The rotating top of an outrunner motor: it links magnet ring, shaft and propeller hub, and should move air through the windings. Quantity 2,000 a year.

All heights are from the face on which the hub sits, z = 0, on the motor's axis.

- Hub: a disc 58 mm across and 4 mm thick, held by four M5 x 12 screws at radius 21, at ±25 degrees to either side of one diameter.
- Shaft: 16.03 mm, pressed in, with a collar 22 mm across on top of z = 0.
- Spacer on the upper bearing: 19 mm outside, top at z = -9.5.
- Steel magnet ring: bore 102, outside 106, upper edge at z = -14. The magnets inside it start at z = -19.
- Fixed parts: bearing tower, radius 20, up to z = -11; windings, radius 33 to 45, up to z = -16.

It turns at up to 3,800 rpm with 15 N m and 355 N of lift, in spray and dust.

Runout matters most, so this is a turned part in 6061. Bore and ring spigot are cut in one chucking, the crown in a second.

The centre is 9.5 mm thick, from the spacer to the hub face, which gives the hub screws their full 8 mm of thread. Outside the tower the underside steps down to z = -14 and clears the windings by 2 mm. A spigot 4.5 mm long centres the steel ring, which is bonded on. Peak torque puts about 0.2 MPa on that bond.

For cooling, the crown runs out to 130 mm and 24 slots, 6.4 mm wide, are milled into it. The ribs between them act as a fan, over a disc that is 4 mm thick for most of its width. Twelve 5 mm holes, one in every second slot, open over the windings.

The part in build123d (millimetres):

```python
"""Bell. The slots leave ribs that fan the vents. The face for the hub, the brief's z = 0, lies at z = 80 here."""

import math
from build123d import *

MAGNET_D = 102
BELL_D, BELL_Z, BELL_WEB, BELL_TOP, BELL_BOSS, BELL_SLOTS, BELL_SLOT_W, BELL_SLOT_R, BELL_SLOT_Z, BELL_VENT_R = 130, 66, 70.5, 80, 58, 24, 6.4, 35, 70, 42
SHAFT_SEAT = 16
HUB_SCREW_R = 21


def sin(degrees):
    return math.sin(math.radians(degrees))


def cos(degrees):
    return math.cos(math.radians(degrees))


def tan(degrees):
    return math.tan(math.radians(degrees))


def oblong(x0, x1, y0, y1, r=0):
    return [(x0, y0, r), (x1, y0, r), (x1, y1, r), (x0, y1, r)]


def outline(corners, plane=Plane.XY, z=0, inset=0):
    """A face through corners (x, y) or (x, y, radius), moved in by inset, z above the plane."""
    points = [Vector(c[0], c[1], z) for c in corners]
    turn = math.copysign(1, sum(a.cross(b).Z for a, b in zip(points, points[1:] + points[:1])))
    runs = []
    for k, p in enumerate(points):
        a, b = (p - points[k - 1]).normalized(), (points[(k + 1) % len(points)] - p).normalized()
        bend = math.atan2(a.cross(b).Z, a.dot(b))
        p = p + Vector(0, 0, turn).cross(a + b) * (inset / (1 + a.dot(b)))
        r = corners[k][2] if len(corners[k]) > 2 else 0
        r = r and max(r - inset * math.copysign(1, bend * turn), 0.3)
        reach = r * math.tan(abs(bend) / 2)
        runs.append((p - a * reach, p + (b - a).normalized() * (r / math.cos(bend / 2) - r), p + b * reach) if reach > 1e-6 else (p,))
    edges = []
    for run, after in zip(runs, runs[1:] + runs[:1]):
        edges += [Edge.make_three_point_arc(*run)] if len(run) == 3 else []
        edges += [Edge.make_line(run[-1], after[0])] if (run[-1] - after[0]).length > 1e-5 else []
    return plane * Face(Wire(edges))


def slab(corners, z0, z1, plane=Plane.XY):
    return Solid.extrude(outline(corners, plane, z0), plane.z_dir * (z1 - z0))


def rod(a, b, d, end_d=None):
    """A cylinder or cone from a to b."""
    a, b = Vector(a), Vector(b)
    plane = Plane(a, z_dir=b - a)
    return Solid.make_cone(d / 2, end_d / 2, (b - a).length, plane) if end_d else Solid.make_cylinder(d / 2, (b - a).length, plane)


def post(x, y, z0, z1, d, draft=0):
    """Upright, d across at z0, narrowing toward z1."""
    return rod((x, y, z0), (x, y, z1), d, draft and d - 2 * abs(z1 - z0) * tan(draft))


SPIGOT_R, SPIGOT_Z = MAGNET_D / 2 - 0.02, BELL_Z - 4.5  # the yoke is bonded on with retaining compound
BELL_INSIDE = [(48, SPIGOT_Z), (47, BELL_Z), (34, BELL_Z), (26, BELL_WEB), (SHAFT_SEAT / 2, BELL_WEB)]
BELL_RIM = [(SPIGOT_R - 0.5, SPIGOT_Z), (SPIGOT_R, SPIGOT_Z + 0.5), (SPIGOT_R, BELL_Z), (BELL_D / 2 - 0.5, BELL_Z), (BELL_D / 2, BELL_Z + 0.5), (BELL_D / 2, BELL_WEB)]
BELL_CROWN = [(BELL_BOSS / 2, BELL_TOP), (BELL_BOSS / 2 + 1, BELL_TOP - 2), (BELL_D / 2, BELL_WEB)]
BELL_BORE = [(SHAFT_SEAT / 2 + 0.8, BELL_TOP), (SHAFT_SEAT / 2, BELL_TOP - 0.8)]
BELL_PROFILE = BELL_INSIDE[::-1] + BELL_RIM + BELL_CROWN[1::-1] + BELL_BORE
HUB_SCREWS = [(HUB_SCREW_R * cos(a), HUB_SCREW_R * sin(a)) for a in (-25, 25, 155, 205)]

with BuildPart() as bell:
    revolve(outline(BELL_PROFILE, Plane.XZ), Axis.Z)
    with PolarLocations(0, BELL_SLOTS):
        add(slab(oblong(BELL_SLOT_R - BELL_SLOT_W / 2, BELL_D, -BELL_SLOT_W / 2, BELL_SLOT_W / 2, BELL_SLOT_W / 2), BELL_SLOT_Z, BELL_TOP), mode=Mode.SUBTRACT)
    with PolarLocations(BELL_VENT_R, BELL_SLOTS // 2):
        add(post(0, 0, BELL_Z - 1, BELL_TOP, 5), mode=Mode.SUBTRACT)
    add([post(x, y, BELL_Z, BELL_TOP, 5) for x, y in HUB_SCREWS], mode=Mode.SUBTRACT)

result = bell.part
```
